Each side of a robot's head has a round ear that glows blue. The cap covers a small lamp board and is held by the head's two shells, which close from front and back. Distances run outward from the head's middle, in mm.

- Opening in the shells: 47.8 diameter.
- Two ribs in each shell, inner faces 11.4 above and below the ear's centre, have slots from 67.7 to 69.5. The slots end on a circle of radius 25.9; beyond it the ribs are solid.
- Lamp board: 36 diameter, outer face at 70, two 2 mm screws 13 either side of the centre, front and back. Its lead must not be wound up by turning the cap.
- Load: 16 N when someone lifts the robot by its ears.
- The cap may stand out to 90.
- Required: 40,000 a year, two per robot, for indoor use.

Light has to come through the wall and people will pull on it, so I choose translucent blue polycarbonate, which is tougher than acrylic. Injection moulding gives the domed wall, the flange and the screw bosses in one shot.

The shells' slots can hold the cap without screws. A flange 1.6 mm thick and 51.4 mm across lies in them and is trapped when the shells close. The body is 47.4 mm in diameter, which leaves 0.2 mm all round in the opening.

A round flange alone could spin and wind up the lead. I add a key, 22.2 mm high, whose ends reach past the flange between the solid parts of the ribs. With 0.3 mm on each side it can barely turn.

The dome rises to 81.2 with a wall of about 1.8 mm, so the glow stays even over most of it. Two bosses inside take the lamp board's screws. Their holes end at the dome's inner face and leave the full wall there, but the bosses stand in the lamps' light, so two spots may show. The gate sits on the hidden flange.

The part in OpenSCAD (millimetres):

```openscad
// Ear cap. z runs outward from the middle of the head.

$fn = 180;

DRAFT = 0.6;  // ribs, bosses and bores
ROOT_R = 0.9;  // inside corners between walls
SMALL = 2.0;  // thread-forming screws
EAR_D = 47.4;
EAR_RIM = 76;
EAR_TOP = 81.2;
EAR_FLANGE = [67.8, 69.4];
EAR_BOARD_X = 70;
EAR_SCREW = 13;
EAR_CLIP_Z = 12;  // the shells' ribs that take the flange, above and below its middle
EAR_KEY = [EAR_D + 5, 2 * EAR_CLIP_Z - 1.8, 1];  // length, width and corner of the key between them
SIDES = [1, -1];  // the two bosses, along x, which lies level between front and back
r = EAR_D / 2;
eps = 0.01;

// A round post or bore, d across where it starts, that widens by its draft.
module rod(d, length, draft = 0)
    cylinder(r1 = d / 2, r2 = d / 2 + length * tan(draft), h = length, $fn = 96);

// The moulded hole for a thread-forming screw.
module pilot(depth, screw)
    rod(0.8 * screw + 0.05, depth, -DRAFT);

// A screw boss from its tip toward its root, cored as deep as its pin can be.
module boss(length, screw)
    difference() {
        rod(2.2 * screw, length, DRAFT);
        translate([0, 0, -eps])
            pilot(min(length, 7 * screw) + 2 * eps, screw);
    }

// Radius and z along a spherical cap, from its middle to its rim.
function dome(radius, rim, crown, steps = 12) =
    let (sag = crown - rim,
         ball = (radius ^ 2 + sag ^ 2) / 2 / sag,
         sweep = asin(radius / ball))
    [for (i = [0 : steps])
        let (a = sweep * i / steps)
        [ball * sin(a), crown - ball + ball * cos(a)]];

// The hollow's half section, run past the axis and the open end, with a root radius in its corner.
module hollow() {
    corner = [r - 1.9, EAR_RIM - 1.2];
    foot = [r - 1.7, EAR_FLANGE[0]];
    below = foot + 0.3 * (foot - corner);
    crown = EAR_TOP - 1.8;
    offset(r = ROOT_R, $fn = 48)
        offset(delta = -ROOT_R)
            polygon(concat(
                [[-2, below[1]], [-2, crown]],
                dome(corner[0], corner[1], crown),
                [below]
            ));
}

module shell()
    rotate_extrude()
        difference() {
            polygon(concat(
                dome(r - 0.15, EAR_RIM, EAR_TOP),
                [[r, EAR_FLANGE[1]],
                 [r + 2, EAR_FLANGE[1]],
                 [r + 2, EAR_FLANGE[0]],
                 [0, EAR_FLANGE[0]]]
            ));
            hollow();
        }

// The key keeps the cap from turning and winding up its lead.
module key()
    translate([0, 0, EAR_FLANGE[0]])
        linear_extrude(EAR_FLANGE[1] - EAR_FLANGE[0])
            difference() {
                offset(r = EAR_KEY[2], $fn = 96)
                    square([EAR_KEY[0] - 2 * EAR_KEY[2], EAR_KEY[1] - 2 * EAR_KEY[2]], center = true);
                circle(r);
            }

union() {
    shell();
    key();
    for (side = SIDES)
        translate([side * EAR_SCREW, 0, EAR_BOARD_X])
            boss(EAR_TOP - EAR_BOARD_X - 2.5, SMALL);
}
```
